Design the cross wall behind a water cabinet's front skin. Datum: centre line and floor; rear face at x 190.

- Floor plate: top z 82, 5.6 mm locating holes at y ±200.
- Front skin: M4 at y ±216, z 140, 780, 1,120.
- Door catches, 15 N each: M4 at y ±212, z 191, 229, 1,031, 1,069. Door returns reach in to y ±235.
- Vessel clamps, under 5 kg together: M4 at y -165, z 300, 330, 470, 500; y -70, z 500, 530, 585, 615.
- Control head: 9 mm screw heads driven from behind at y ±160, z 1,105 and 1,162. Hands must reach its elbows at y ±135, z 1,048.
- Passing through: tube at y -135 and 36 mm filter at y 135, both z 1,046; cable at y -45, z 1,135.
- Tray pegs, 5 x 2 mm: y ±100, z 1,086.
- M5 earth: y -50, z 360.

Top z 1,176; 400 yearly.

Nearly everything at the front hangs on this wall, so one flat sheet with all holes cut in one setting keeps them in register. It is 2 mm steel DC01, laser cut, with a single bend.

The sheet ends at y ±226: 10 mm outside the skin's screws and 9 mm inside the door returns. At the bottom a 20 mm flange turns forward onto the floor plate. It is only 360 mm long, so two straight pegs, 5 mm wide, can pass down beside it at y ±200 and locate the wall for welding.

Two rounded openings of 100 x 85 mm, centred at z 968, let a hand reach up to the elbows in the head. Left square from the laser, their rims can cut a hand or wrist, so they are broken by 0.3 mm on both faces before the wall is welded in. Four 12 mm holes pass the driver and the 9 mm screw heads. The filter gets a 44 mm hole, and the tube and cable 22 mm each, which leaves room for rubber grommets on the cut edges.

The part in build123d (millimetres):

```python
"""Bulkhead."""

from build123d import *

BASE_Z = 78
BASE_T = 4
FRAME_T = 2
FLANGE = 20
FLOOR, FRAME_TOP = BASE_Z + BASE_T, 1176
BULK_X = 190
BULK_HALF = 226
PEG_W = 5
PEG_HOLE = 5.6
PEG_Y = 200
TAB_Y = 100
HAND_HOLE, HAND_Z, DRIVER_HOLE = (100, 85), 968, 12  # in the bulkhead, to the outlets' elbows and the head's screws
HAND_EDGE = 0.3  # break on both rims of each hand opening
SHELL_X = BULK_X + FRAME_T
TRAY_Z = 1085
CAP_Z = 1177
DOOR_Z = (85, CAP_Z - 2)
DOOR_MID = sum(DOOR_Z) / 2
CATCH_Y, CATCH_Z, CATCH_SCREW = 212, (DOOR_MID - 420, DOOR_MID + 420), 19
SHELL_SCREWS = [(s * 216, z) for s in (-1, 1) for z in (DOOR_MID - 490, DOOR_MID + 150, DOOR_MID + 490)]
GROMMET_HOLE = 22
CLINCH_HOLE = 5.4
HEAD_BOSSES = [(y, z) for y in (-160, 160) for z in (1105, 1162)]
NOZZLE_Y = 135
OUTLET_Z = 1046.4
FILTER_HOLE = 44
RO_D = 100
RO_OFF = 25
UV_OFF = 10
CLAMP_SCREW = 15
RO_X, RO_Y, RO_Z = BULK_X - RO_D / 2 - RO_OFF, -165, 255
RO_CLAMPS = (RO_Z + 60, RO_Z + 230)
UV_D = 50
UV_X = BULK_X - UV_D / 2 - UV_OFF
UV_Y = -70
UV_Z = 450
UV_CLAMPS = (UV_Z + 65, UV_Z + 150)
UV_STUD = (UV_Y + 20, UV_Z - 90)
BULK_GROMMETS = [(-NOZZLE_Y, OUTLET_Z), (-45, 1135)]  # RO tube, wires to the head
TRAY_PEGS = [(s * TAB_Y, TRAY_Z + FRAME_T / 2) for s in (-1, 1)]
CATCH_SCREWS = [(s * CATCH_Y, z + k * CATCH_SCREW) for s in (-1, 1) for z in CATCH_Z for k in (-1, 1)]
VESSELS = [(RO_X, RO_Y, RO_D, RO_CLAMPS), (UV_X, UV_Y, UV_D, UV_CLAMPS)]
SADDLE_SCREWS = [(y, z + k * CLAMP_SCREW) for _, y, _, heights in VESSELS for z in heights for k in (-1, 1)]


def rod(d, start, end):
    way = Vector(end) - Vector(start)
    return Solid.make_cylinder(d / 2, way.length, Plane(start, z_dir=way))


def block(low, high):
    return Solid.make_box(*(Vector(high) - Vector(low)), Plane(low))


def folded(plane, span, t, points, radii=None):
    """Bent sheet: its outer face runs through the points, with the metal on the left."""
    with BuildPart() as part:
        with BuildSketch(plane.offset(span[0])):
            with BuildLine():
                FilletPolyline(*points, radius=radii or 2 * t)
                offset(amount=t, side=Side.LEFT)
            make_face()
        extrude(amount=span[1] - span[0], dir=plane.z_dir)
    return part.part


def holes(plane, d, points, deep=4):
    return [rod(d, plane.from_local_coords((u, v, -deep)), plane.from_local_coords((u, v, deep))) for u, v in points]


def cut(*solids):
    add(list(solids), mode=Mode.SUBTRACT)


face = Plane.YZ.offset(BULK_X)
with BuildPart() as part:
    add(block((BULK_X, -BULK_HALF, FLOOR + 2 * FRAME_T), (SHELL_X, BULK_HALF, FRAME_TOP)))
    add(folded(Plane.XZ, (-180, 180), FRAME_T, [(BULK_X, FLOOR + FLANGE), (BULK_X, FLOOR), (BULK_X + FLANGE, FLOOR)]))
    add([block((BULK_X, y - PEG_W / 2, BASE_Z + 1), (SHELL_X, y + PEG_W / 2, FLOOR + FLANGE)) for y in (-PEG_Y, PEG_Y)])
    cut(*holes(face, CLINCH_HOLE, CATCH_SCREWS + SADDLE_SCREWS), *holes(face, 5, [UV_STUD]), *holes(face, 4.5, SHELL_SCREWS), *holes(face, GROMMET_HOLE, BULK_GROMMETS),
        *holes(face, FILTER_HOLE, [(NOZZLE_Y, OUTLET_Z)]), *holes(face, DRIVER_HOLE, HEAD_BOSSES), *holes(face, PEG_HOLE, TRAY_PEGS))
    with BuildSketch(face), Locations((-NOZZLE_Y, HAND_Z), (NOZZLE_Y, HAND_Z)):
        RectangleRounded(*HAND_HOLE, 15)
    extrude(amount=FRAME_T, mode=Mode.SUBTRACT)
    rims = [e for e in part.edges().filter_by(Axis.X, reverse=True)
            if abs(abs(e.center().Y) - NOZZLE_Y) < HAND_HOLE[0] / 2 + 1 and abs(e.center().Z - HAND_Z) < HAND_HOLE[1] / 2 + 1]
    chamfer(rims, HAND_EDGE)

result = part.part
```
